- Job: one pole of the supply from a quadcopter's main board to a plug-in motor controller.
- Current: 29 A at full thrust, 40 A for moments.
- Datum: the board's top face is z = 0, the mouth y = 0, and the plug enters toward -y.
- The plug is a sprung pin of 3.5 mm diameter on an axis at z = 2.5. It enters 5 mm; its shoulder must not touch the mouth.
- Soldered flat to the board by reflow.
- A signal connector beside it begins 3.8 mm from the pin's axis; the board's edge on the other side is 3.5 mm away. In front, the board ends at y = -0.25.
- Plugged by hand, blind, whenever a damaged arm is changed.
- 16,000 a year.

Forty amperes through a hand-made joint calls for a plain metal sleeve with plenty of section. I use brass, gold plated, turned from drawn bar whose profile already includes the foot: a 4.5 mm round on a 3 mm wide base. Each piece is then only bored, countersunk and parted off at 8 mm.

The bore is 3.5 mm and 6 mm deep, so the pin's 5 mm never reaches the bottom. The wall is 0.5 mm; that ring alone has 6.3 mm², or 6.4 A/mm² at 40 A, and the foot adds to it. The last 2 mm stay solid, which closes the bore to solder from behind. A countersink to 4.1 mm catches a pin that arrives 0.3 mm off.

The foot overhangs the board by 0.25 mm at the mouth. The rest gives 3 x 7.75 = 23.3 mm² of solder, sets the axis at 2.5 mm and keeps the round from rolling during reflow.

CAD program (build123d, mm):

```python
"""Arm socket. It lies on its solder foot at z = 0, with its mouth at y = 0, toward +y."""

from build123d import *

BULLET_PIN, BULLET_D, BULLET_Z, BULLET_FOOT = (3.5, 5.5), 4.5, 2.5, 3  # the standard 3.5 mm bullet contact, as in an XT60
BULLET_SOCKET_L = 8


def bullet_body(foot):
    with BuildSketch() as section:
        with Locations((0, BULLET_Z)):
            Circle(BULLET_D / 2)
        if foot:
            Rectangle(BULLET_FOOT, BULLET_Z, align=(Align.CENTER, Align.MIN))
    return section.sketch


d, length = BULLET_PIN
with BuildPart() as socket:
    with BuildSketch(Plane.XZ):
        add(bullet_body(True))
    extrude(amount=BULLET_SOCKET_L)
    with Locations(Plane((0, 0, BULLET_Z), z_dir=(0, 1, 0))):
        CounterSinkHole(d / 2, d / 2 + 0.3, length + 0.5, 90)

result = socket.part
```
